Sizes are from the motor's axis, with x outward along the arm and z from the arm's axis.
- Inside a drone's motor pod, this part holds the speed controller down and carries a lamp board, the pod's cover and, in half of the pods, an antenna.
- Motor mount: flat top at z −2, with M3 threads at x ±24, y ±12.5.
- Speed controller: 30 mm along x, 56 mm along y, 45 g, centred at x 2.5. Its top is at z 11.5. It lies on a self-adhesive thermal pad of 30 × 35 × 0.5 mm, stuck to the motor mount.
- Lamp board: upright, back face at x 29, screw holes at y ±8, z 13. Its wires arrive from inboard.
- Cover: 76 mm inside diameter up to z 17, narrowing to 70 mm at the ceiling at z 20, screws at x −4, y ±28.
- Antenna: 22 g, stands at z 20, M3 threads at x 0, y ±9, with a 5 mm feed in its middle that reaches down 7.5 mm.
- Accelerations to 24 m/s², vibration at 48 Hz, −20 to 45 °C.
- 200 a year.

Five neighbours meet at different heights and directions, so one printed piece replaces a stack of brackets. PA12 powder printing makes the posts, bridge and cross bar together, and 200 a year don't pay for a mould.

A 4 mm bridge spans z 16 to 20, so the cover and antenna rest directly on it. Four 8.6 mm posts stand on the motor mount. Their screw heads sit deep inside, on 3.5 mm feet, so an M3×8 screw still enters the mount by 4.5 mm.

Four 3.5 mm fingers reach down to z 11.5 and hold the speed controller near its two long edges, which leaves most of its top open to air. They only touch it: a print 0.3 mm short leaves a gap, and then the pad's adhesive holds the 45 g alone. At 24 m/s² that is 1.1 N on 10.5 cm², about 1 kPa, which it bears easily. But holding the controller down is this part's job, and a short print misses it. The fingers must end at z 13 instead, each with a 2 mm disc of silicone rubber, 40 Shore A, stuck to its tip. That squeezes the discs by 0.5 mm, or by 0.2 mm if the print is 0.3 mm short. Even then each presses with about 2 N, 8 N in all against the 1.1 N.

At the outer end a bar 7 mm thick takes the lamp board's two screws. A 9 mm notch in its middle passes the wires. A 7 mm hole in the bridge clears the antenna's feed. The cover's screw points are 7 mm deep, for metal inserts, because the cover comes off for service.

The model, in FreeCAD:

```python
"""Pod frame. Holds the speed controller down, and carries lamp board, antenna and cover."""

import FreeCAD as App
import Part
from FreeCAD import Vector

CLEAR = {2: 2.4, 3: 3.4, 4: 4.5}             # clearance holes


def four(x, y):
    return [(sx * x, sy * y) for sy in (-1, 1) for sx in (-1, 1)]


PADDLE_TOP = -2
POD_POSTS, POD_FOOT, COVER_SCREWS = four(24, 12.5), 3.5, [(-4, -28), (-4, 28)]
ESC, ESC_X, ESC_PAD = (30, 56, 13), 2.5, 0.5                 # it lies across the motor mount, on a thermal pad
POD_WALL = 2
POD_TOP = 22
POD_CEILING, BRIDGE_T = POD_TOP - POD_WALL, 4
LAMP_X = 29
LAMP_HOLE_Y = 8
LAMP_HOLE_Z = 13
ANTENNA_SCREWS = [(0, -9), (0, 9)]


def post(d, z0, z1, at=((0, 0),)):
    return [Part.makeCylinder(d / 2, z1 - z0, Vector(x, y, z0)) for x, y in at]


def bore(d, z0, z1, at=((0, 0),)):
    return post(d, z0, z1, at)


def block(w, l, z0, z1, at=(0, 0)):
    return Part.makeBox(w, l, z1 - z0, Vector(at[0] - w / 2, at[1] - l / 2, z0))


under = POD_CEILING - BRIDGE_T
up = Vector(0, 0, BRIDGE_T)
x, y = COVER_SCREWS[1]

plate = block(2 * POD_POSTS[3][0], 2 * POD_POSTS[3][1] + 4, under, POD_CEILING)

r = 6
a, b = Vector(x + r, -y, under), Vector(x + r, y, under)
c, d = Vector(x - r, y, under), Vector(x - r, -y, under)
slot = Part.Wire([
    Part.LineSegment(a, b).toShape(),
    Part.Arc(b, Vector(x, y + r, under), c).toShape(),
    Part.LineSegment(c, d).toShape(),
    Part.Arc(d, Vector(x, -y - r, under), a).toShape(),
])
arm = Part.Face(slot).extrude(up)

points = [(x + 4, y + 3), (x - 4, y + 3), (x - 16, 12), (x - 16, -12),
          (x - 4, -y - 3), (x + 4, -y - 3), (x + 24, -12), (x + 24, 12)]
outline = Part.makePolygon([Vector(px, py, under) for px, py in points + points[:1]])
web = Part.Face(outline).extrude(up)

lamp_block = block(7, 2 * POD_POSTS[3][1], LAMP_HOLE_Z - 3, POD_CEILING, (LAMP_X - 3.5, 0))
lamp_block = lamp_block.cut(block(10, 9, LAMP_HOLE_Z - 3, under, (LAMP_X - 4, 0)))

solids = [arm, web, lamp_block]
solids += post(8.6, PADDLE_TOP, POD_CEILING, POD_POSTS)
solids += post(9, POD_CEILING - 7, under, COVER_SCREWS)
solids += post(3.5, PADDLE_TOP + ESC_PAD + ESC[2], under, [(ESC_X + px, py) for px, py in four(12, 12.5)])
frame = plate.multiFuse(solids).removeSplitter()

holes = bore(6.2, PADDLE_TOP + POD_FOOT, POD_CEILING, POD_POSTS)
holes += bore(CLEAR[3], PADDLE_TOP, POD_CEILING, POD_POSTS)
holes += bore(CLEAR[3], under, POD_CEILING, ANTENNA_SCREWS)
holes += bore(7, under, POD_CEILING)
holes += bore(4, POD_CEILING - 7, POD_CEILING, COVER_SCREWS)
for hole_y in (-LAMP_HOLE_Y, LAMP_HOLE_Y):
    holes.append(Part.makeCylinder(1.7 / 2, 7, Vector(LAMP_X - 7, hole_y, LAMP_HOLE_Z), Vector(1, 0, 0)))
for hole in holes:
    frame = frame.cut(hole)

result = frame.removeSplitter()
Part.show(result)
```
